Cargo goes into a drone's belly through its starboard side, and this door shuts that opening. In mm, y is aft of the datum and z above the floor.

1. The opening runs from y = -140.6 to 281.6 and upward from z = 295.4. The fixed side above begins at z = 438.6.
2. The fuselage's outer face there is 120 from the centre plane at z = 296 and 175 at z = 438, on a convex curve that is the same all along y.
3. A piano hinge, 380 long with 16 mm leaves 1 mm thick, lies along the lower edge, outside the skin.
4. Two quarter-turn latches with M12 bodies sit at z = 405, at y = -8 and 149. Above each, a fixed strike 36 long reaches down to z = 419 just inside the skin: the door shuts against its front, and the latch's cam turns up behind its back.
5. The door must fall open by itself once unlatched.
6. Cargo is lashed, so the door bears only about 60 N of air load.
7. It works in rain and salt spray. We build 30 a year.

Hinging at the bottom lets gravity do the opening: the side leans outward by 55 mm over 142 mm of height, so an unlatched door falls away from the cargo.

I form it from 1.5 mm polycarbonate, on the fuselage's own curve, so it closes flush. The curve also stiffens the sheet lengthwise, which is enough for 60 N with no frame behind it. The trimmed door is 421 mm long and reaches from z = 296 to 438. That leaves a gap of 0.6 mm all round, which keeps the edges from rubbing but doesn't seal, so some spray will get in.

The lower corners are rounded to 11 mm to match a routed opening. The upper ones stay square. Two 12.5 mm holes take the latches. The hinge has no holes: it is bonded along its leaf, which spreads the load over 380 mm and avoids cracks that start at screws in polycarbonate.

The model, in FreeCAD:

```python
"""Cargo door."""

import math
import FreeCAD as App
import Part
from FreeCAD import Vector

WALL = 1.5
TRIM_R = 11  # inside corners that the trimming cutter leaves
MID = 605
HULL = [(-648, 5, 600, 610, MID, 2), (-645, 30, 586, 640, MID, 2), (-635, 58, 566, 668, MID, 2), (-615, 85, 534, 690, MID, 2),
        (-580, 108, 472, 703, MID, 2.1), (-530, 124, 380, 711, MID, 2.2), (-460, 141, 308, 716, MID, 2.2), (-380, 159, 272, 719, MID, 2.2),
        (-290, 176, 250, 722, MID, 2.4), (-200, 185, 243, 724, MID, 2.6), (-60, 185, 243, 724, MID, 2.6), (340, 185, 243, 724, MID, 2.6),
        (400, 185, 250, 721, MID, 2.6), (470, 185, 263, 713, MID, 2.6), (550, 180, 284, 700, MID, 2.6), (650, 167, 314, 679, 575, 2.7),
        (740, 146, 334, 651, 540, 2.8), (815, 116, 358, 618, 510, 2.8), (850, 98, 374, 598, 495, 2.8)]
CROWN_FULLNESS = 2.3
SIDE_DRAFT, CROWN_DRAFT = 3, 1.5
PAN_TOP = 438
DOOR_Y = (-140, 281)
DOOR_SILL = 296
DOOR_LATCHES = (-8, 149)
LATCH_Z = 405
CLEAR = {3: 3.4, 4: 4.5, 5: 5.5, 6: 6.6, 8: 9, 12: 12.5}
STARBOARD = Vector(-1, 0, 0)


def sin(a):
    return math.sin(math.radians(a))


def cos(a):
    return math.cos(math.radians(a))


def tan(a):
    return math.tan(math.radians(a))


def block(x0, x1, y0, y1, z0, z1):
    return Part.makeBox(x1 - x0, y1 - y0, z1 - z0, Vector(x0, y0, z0))


def rod(start, along, d, length):
    return Part.makeCylinder(d / 2, length, start, along)


def faired(rows, count):
    """Rows at even steps, on curves that pass through the given ones and never overshoot them."""
    steps = [math.hypot(b[0] - a[0], max(abs(v - u) for u, v in zip(a[1:], b[1:]))) for a, b in zip(rows, rows[1:])]
    rates = [[(v - u) / h for u, v in zip(a, b)] for a, b, h in zip(rows, rows[1:], steps)]
    slopes = [rates[0], *([2 * p * q / (p + q) if p * q > 0 else 0 for p, q in zip(a, b)] for a, b in zip(rates, rates[1:])), rates[-1]]
    out = []
    for i in range(count):
        s, k = i * sum(steps) / (count - 1), 0
        while k < len(steps) - 1 and s > steps[k]:
            s, k = s - steps[k], k + 1
        t, h = s / steps[k], steps[k]
        out.append([(1 + 2 * t) * (1 - t) ** 2 * a + t * (1 - t) ** 2 * h * p + t * t * (3 - 2 * t) * b + t * t * (t - 1) * h * q
                    for a, b, p, q in zip(rows[k], rows[k + 1], slopes[k], slopes[k + 1])])
    return out


def quarter(half, high, fullness, draft, count=12):
    """Even points on a quarter of a fuselage section, from its widest line to the centre line."""
    fine = [(half, 0)]
    for k in range(1, 400):
        c, s = cos(k * 90 / 400) ** (2 / fullness), sin(k * 90 / 400) ** (2 / fullness)
        fine.append(((half - tan(draft) * high * s) * c, (high - tan(CROWN_DRAFT) * half * c) * s))
    fine.append((0, high))
    run = [0]
    for a, b in zip(fine, fine[1:]):
        run.append(run[-1] + math.dist(a, b))
    out, i = [fine[0]], 0
    for k in range(1, count):
        s = run[-1] * k / count
        while run[i + 1] <= s:
            i += 1
        t = (s - run[i]) / (run[i + 1] - run[i])
        out.append(tuple(a + (b - a) * t for a, b in zip(fine[i], fine[i + 1])))
    return out + [fine[-1]]


def inset(grid, depth):
    """Rings of points, moved inward square to the surface that they span."""
    out = []
    for i, ring in enumerate(grid):
        before, after, moved = grid[max(i - 1, 0)], grid[min(i + 1, len(grid) - 1)], []
        for j, p in enumerate(ring):
            across = (ring[(j + 1) % len(ring)] - p).normalize() + (p - ring[j - 1]).normalize()
            moved.append(p + (after[j] - before[j]).cross(across).normalize() * depth)
        out.append(moved)
    return out


def spline(points):
    curve = Part.BSplineCurve()
    curve.interpolate(Points=points, Parameters=[float(i) for i in range(len(points))])
    return curve.toShape()


def hull(depth=0):
    """The fuselage's body, depth inside its outer face."""
    grid = []
    for y, half, keel, crown, mid, fullness in faired(HULL, 56):
        side = [(x, mid + z) for x, z in quarter(half, crown - mid, CROWN_FULLNESS, SIDE_DRAFT)][::-1] + [(x, mid - z) for x, z in quarter(half, mid - keel, fullness, 0)][1:]
        grid.append([Vector(x, y, z) for x, z in side] + [Vector(-x, y, z) for x, z in side[-2:0:-1]])
    grid = inset(grid, depth)
    for k in (0, -1):
        grid[k] = [Vector(p.x, HULL[k][0] + depth, p.z) for p in grid[k]]
    n = len(grid[0]) // 4
    wires = [Part.Wire([spline((ring + ring[:1])[k * n:(k + 1) * n + 1]) for k in range(4)]) for ring in grid]
    return Part.makeLoft(wires, True, False, False, 8)


def on_skin(body, start, along):
    """The place where a line from inside meets the fuselage's outer face, and the direction out of it."""
    inside = Part.makeLine(start, start + along * 300).common(body)
    spot = max((v.Point for v in inside.Vertexes), key=lambda p: (p - start).dot(along))
    face = min(body.Faces, key=lambda f: f.distToShape(Part.Vertex(spot))[0])
    normal = face.normalAt(*face.Surface.parameter(spot))
    return spot, normal * math.copysign(1, normal.dot(along))


def skin_holes(places, d):
    return [rod(spot + normal * 2, normal * -1, d, 7) for spot, normal in places]


def latch_places(body):
    return [on_skin(body, Vector(0, y, LATCH_Z), STARBOARD) for y in DOOR_LATCHES]


def door_holes(body):
    return skin_holes(latch_places(body), CLEAR[12])


outer = hull()
opening = block(-300, 0, *DOOR_Y, DOOR_SILL, PAN_TOP)
opening = opening.makeFillet(TRIM_R, [e for e in opening.Edges if e.BoundBox.XLength > 1 and e.CenterOfMass.z < DOOR_SILL + 1])

door = opening.common(outer).cut(hull(WALL))
for hole in door_holes(outer):
    door = door.cut(hole)

result = door
Part.show(result)
```
